- Holds the fingertip of an air-driven rehabilitation glove under the cloth strip that carries the drive, and leaves the pad soft enough to grip a cup.
- Datum: the middle of the strip's underside, at the strip's rear end, just ahead of the finger's middle joint.
- The strip is 29 mm wide and 2 mm thick. It ends 44 mm ahead of the datum, with 7 mm corner radii. An overedge seam joins the two and takes 3 mm of each.
- Small plates under the strip stand 0.8 mm down towards the finger.
- A cloth band round the finger joins at the datum end, where the finger enters.
- Fingertips: up to 20 mm wide and 15 mm thick.
- When the glove opens the hand, the fingertip pulls on the pocket with about 7 N.
- Worn on bare skin, bent thousands of times.
- 90,000 a year.

The edge has to follow a flat strip all round the fingertip, while the body has to be deep. A flat blank would need darts just where the finger feels, so I heat-form the pocket in one piece from 2 mm fabric-faced foam laminate.

Outside it is 29 mm wide, 44 mm long and 19 mm deep, with 7 mm radii at the tip. Its rim therefore lies flush with the strip, and one overedge seam can run up one side, round the tip and down the other. The 7 N pull spreads over about 110 mm of seam, less than 0.1 N per millimetre.

Inside there is 25 mm of width and 17 mm of depth. The plates take 0.8 mm of that, which leaves 16.2 mm for a 15 mm fingertip. The section is a half circle under 4.5 mm of straight wall, and that straight wall gives the seam its 3 mm bite. The joint end stays open.

The part in CadQuery (millimetres):

```python
"""Finger pocket. Heat-formed from 2 mm laminate, so that its rim follows the strip's edge all round the tip."""

import cadquery as cq

CLOTH = 2
SLEEVES = {"finger": (29, 19), "little": (23, 16), "thumb": (31, 21)}  # width of the strip, depth of the pocket
TIP_L, TIP_R = 44, 7


def pocket_section(sleeve):
    """Outer radius and straight wall of what hangs under a strip."""
    width, depth = SLEEVES[sleeve]
    return width / 2, depth - width / 2


def pocket_form(sleeve, inset=0, beyond=0):
    """A fingertip, pad upwards, with its rim on z = 0; with an inset, the room in the pocket. Mouth and rim run on by beyond."""
    radius, wall = pocket_section(sleeve)
    r = radius - inset
    return (
        cq.Workplane("XZ", origin=(0, -beyond, 0))
        .moveTo(-r, -beyond)
        .lineTo(-r, wall)
        .threePointArc((0, wall + r), (r, wall))
        .lineTo(r, -beyond)
        .close()
        .extrude(inset - beyond - TIP_L)
        .faces(">Y")
        .edges("not <Z")
        .fillet(TIP_R - inset)
    )


sleeve = "finger"

outer, room = pocket_form(sleeve), pocket_form(sleeve, CLOTH)
pocket = outer.cut(room)

result = pocket
```
